- One of two legs under the deck of a block magazine with an air-driven pusher.
- Datum: table surface, on the magazine's centre line.
- The deck's underside is at 119 mm. Its screw holes, for M4, are ±27 mm from the centre line.
- At the bottom the leg meets the edge of a foot 58 mm wide and 10 mm thick, with M4 threads at ±15 mm, 5 mm up and 8 deep.
- If a block jams on the conveyor, the pusher's 113 N acts square to the leg's face, 137 mm up, and the two legs share it.
- The deck is 90 mm wide.
- Number needed: 120 a year.

The jam load is the one to check, because it bends the leg across its flat. Half of 113 N is 57 N. I take the leg as a free-standing post, which is the worst case.

I cut it by laser from 10 mm 6061-T6, 70 mm wide and 119 mm high, with a window of 30 x 70 mm. The weakest section is just above the window's lower corners, 30 mm up, where 40 mm of width remains: 57 N x 107 mm / (40 x 10² / 6) = 9.1 MPa. That is far below what the alloy stands, so the screws decide the thickness: 10 mm leaves 3 mm on each side of an M4 thread in the edge, and room to sink a 4 mm head.

The top edge has two M4 threads, 10 mm deep, at ±27 mm, so the deck is screwed down from above. At the bottom two counterbored holes at ±15 mm take screws into the foot. The counterbores are 5 mm deep and hide the heads, with 5 mm left under them. The leg is anodised.

CAD program (OpenSCAD, mm):

```openscad
// Deck leg, drawn lying flat: the origin is the brief's datum, y runs up from the table, and z = 0 is the face against the foot.

$fn = 96;

// M4
PITCH = 0.7;
TAP_DRILL = 3.3;
CLEAR = 4.5;
CAP_HEAD = 7;  // ISO 4762

PLATE = 10;
SHORT_SCREWS = 30;
DECK_LEG_W = 70;
DECK_SCREWS = 54;
DECK_Z = 129;
DECK_LEG_H = DECK_Z - PLATE;

eps = 0.01;

// A tapped hole with its drilled core, going up from the origin.
module tap(d, depth) {
    core = TAP_DRILL / 2;
    end = depth + 2.5 * PITCH;
    rotate_extrude()
        polygon([
            [0, -eps], [d / 2, -eps], [d / 2, depth],
            [core, depth], [core, end], [0, end + 0.6 * core]
        ]);
}

// A counterbored hole that leaves half the plate under the head.
module sunk(t) {
    translate([0, 0, -eps])
        cylinder(d = CLEAR, h = t + 2 * eps);
    translate([0, 0, t / 2])
        cylinder(d = CAP_HEAD + 1, h = t / 2 + eps);
}

module rounded_rectangle(w, h, r) {
    offset(r = r)
        square([w - 2 * r, h - 2 * r], center = true);
}

module deck_leg_outline() {
    difference() {
        translate([-DECK_LEG_W / 2, 0])
            square([DECK_LEG_W, DECK_LEG_H]);
        translate([0, 60])
            rounded_rectangle(30, 70, 5);
    }
}

module deck_leg() {
    difference() {
        linear_extrude(height = PLATE)
            deck_leg_outline();

        for (side = [-1, 1]) {
            translate([side * SHORT_SCREWS / 2, PLATE / 2, 0])
                sunk(PLATE);

            // Tapped holes in the middle of the plate's edge.
            translate([side * DECK_SCREWS / 2, DECK_LEG_H, PLATE / 2])
                rotate([90, 0, 0])
                    tap(4, 10);
        }
    }
}

deck_leg();
```
